The left flank of a four-wheeled field robot is open between its wheels, below the bonnet. It needs a skirt that keeps mud off the works inside.

Datum: y forward from midway between the axles, z from the ground, x from the centreline.
- The deck's sill is flat at x -485, up to z 520, with M6 threads at y -370 and 300, z 502.
- The bonnet's lower edge is at z 520, from y -438 to 355.
- A trim panel outside it is held at (y, z) -275, 502 and 230, 502, through into the sill, and at -198, 370 and 158, 370, in the skirt alone.
- The tyres, radius 205, cover x -375 to -525. Their axles stand at y ±450, z 205, rise to y ±454, z 256 and drop to y ±440, z 155.
- Stones, mud and hosing.
- 12 a year.

The moving tyres shape this part. I draw each wheel arch as three straight edges, which a press brake can flange. With the wheel fully up, the nearest one still clears the tyre by about 19 mm. The skirt's tail reaches over the rear wheel and comes closer: its lower corner, at y -438, z 476, clears that tyre by about 15 mm.

Every arch edge has a flange turned 45 mm inward. It stiffens the cut-out and catches mud thrown sideways. Below z 205 the sheet slopes in by 30 mm down to z 138, which stiffens the lower edge too.

The whole skirt is one piece of 1.9 mm S235, laser-cut, folded and powder-coated. Its top edge stops at z 517, 3 mm under the bonnet, so either comes off without the other.

Two 6.6 mm holes take the sill's screws. The trim panel's upper screws pass through 4.5 mm holes into the sill. Its lower two have nothing behind them, so there I press clinch nuts into the sheet.

The part in CadQuery (millimetres):

```python
"""Skirt left."""

import math
import cadquery as cq

LEFT = cq.Vector(-1, 0, 0)


def mix(a, b, share):
    return a + (b - a) * share


def edges_of(corners):
    return list(zip(corners, [*corners[1:], corners[0]]))


def normal_of(corners):
    return sum((a.cross(b) for a, b in edges_of(corners)), cq.Vector()).normalized()


def inset(corners, amounts):
    """A flat polygon with its edges moved inward, each by its own amount."""
    normal = normal_of(corners)
    inward = [normal.cross(b - a).normalized() for a, b in edges_of(corners)]
    moved = []
    for k, corner in enumerate(corners):
        m, n, p, q = inward[k - 1], inward[k], amounts[k - 1], amounts[k]
        cosine = m.dot(n)
        moved.append(corner + (m * (p - q * cosine) + n * (q - p * cosine)) * (1 / (1 - cosine ** 2)))
    return moved


def polygon_face(corners):
    return cq.Face.makeFromWires(cq.Wire.makePolygon(corners, close=True))


T_SHELL = 1.9
BEND_RATIO = 1.3  # inside radius in thicknesses
EDGE_BREAK = 0.3  # on cut edges, a third of the thickness at most. Small sheet pieces are tumbled, large or limp ones deburred by hand; drawn where a hand meets these
CLEAR = {3: 3.4, 4: 4.5, 5: 5.5, 6: 6.6, 8: 9, 10: 11, 12: 13.5}
CLINCH = {4: 5.4, 5: 6.4, 6: 8.7}
DECK_Z = 480
DECK_X = 485
SILL_Z = 520
FLANK_REAR = -438
SILL_FRONT = 355
ARCH = [(372, DECK_Z - 4), (300, 435), (228, 320), (210, 205)]  # wheel arch: y, z
SKIRT_TOP, SKIRT_FOOT, SKIRT_ROW, KICK_IN = SILL_Z - 3, 138, 502, 30
PANEL = [cq.Vector(DECK_X, y, z) for y, z in ((-205, 358), (165, 358), (250, SKIRT_ROW + 12), (-296, SKIRT_ROW + 12))]
PANEL_SCREWS = [(c.y, c.z) for c in inset(PANEL, [12] * 4)]
SILL_TABS = (-370, 300)
SKIRT_SCREWS = [(y, SKIRT_ROW) for y in SILL_TABS]


def fold(t, base, *flanges):
    """Sheet-metal feature: a base facet with flanges folded back from its first edges, in order. Each flange runs against its base edge."""
    radius = BEND_RATIO * t
    normal = normal_of(base)
    angles = [normal.getAngle(normal_of(flange)) for flange in flanges]
    trims = [radius * math.tan(angle / 2) for angle in angles]
    flat = inset(base, trims + [0] * (len(base) - len(trims)))
    sheet = cq.Solid.extrudeLinear(polygon_face(flat), normal * t)
    solids = []
    for (start, end), flange, angle, trim in zip(edges_of(flat), flanges, angles, trims):
        leaf = inset(flange, [trim, 0, 0, 0])
        solids.append(cq.Solid.extrudeLinear(polygon_face(leaf), normal_of(flange) * t))
        # the bend spans the stretch that both flats share
        way = (end - start).normalized()
        a = start + way * max((leaf[1] - start).dot(way), 0)
        b = end + way * min((leaf[0] - end).dot(way), 0)
        centre = a - normal * radius
        profile = polygon_face([a, b, b + normal * t, a + normal * t])
        solids.append(cq.Solid.revolve(profile, math.degrees(angle), centre, centre + way))
    return cq.Workplane(obj=sheet.fuse(*solids, tol=1e-5).clean())


def break_edges(sheet, size):
    """Sheet-metal feature: chamfers the straight cut edges of a folded sheet on both faces."""
    body = sheet.val()
    wedges = []
    for edge in sheet.edges("%LINE").vals():
        if edge.Length() <= 8:
            continue
        ways = [face.normalAt() for face in edge.ancestors(body, "Face").Faces() if face.geomType() == "PLANE"]
        if len(ways) == 2:
            a, b = edge.startPoint(), edge.endPoint()
            corner = polygon_face([a, a - ways[0] * size, a - ways[1] * size])
            wedges.append(cq.Solid.extrudeLinear(corner, b - a))
    return cq.Workplane(obj=body.cut(*wedges).clean())


def holes(places, d):
    """Cutters for holes through the upright sheet, at y, z."""
    return cq.Workplane("YZ", origin=(DECK_X - 2, 0, 0)).pushPoints(places).circle(d / 2).extrude(T_SHELL + 4)


front, rear = ([cq.Vector(DECK_X, end * y, z) for y, z in ARCH] for end in (1, -1))
top = [
    cq.Vector(DECK_X, SILL_FRONT, SKIRT_TOP),
    cq.Vector(DECK_X, FLANK_REAR, SKIRT_TOP),
    cq.Vector(DECK_X, FLANK_REAR, ARCH[0][1]),
]
outline = [*rear, *front[::-1], *top]
rear_liners, front_liners = (
    [
        [mix(b, a, 0.04), mix(b, a, 0.96), mix(b, a, 0.85) + LEFT * 45, mix(b, a, 0.15) + LEFT * 45]
        for a, b in zip(arch, arch[1:])
    ]
    for arch in (rear, front[::-1])
)
kick = [
    front[-1],
    rear[-1],
    cq.Vector(DECK_X - KICK_IN, -195, SKIRT_FOOT),
    cq.Vector(DECK_X - KICK_IN, 195, SKIRT_FOOT),
]

skirt = (
    fold(T_SHELL, outline, *rear_liners, kick, *front_liners)
    .cut(holes(PANEL_SCREWS[:2], CLINCH[4]))
    .cut(holes(PANEL_SCREWS[2:], CLEAR[4]))
    .cut(holes(SKIRT_SCREWS, CLEAR[6]))
)
skirt = break_edges(skirt, EDGE_BREAK)

result = skirt.mirror("YZ")
```
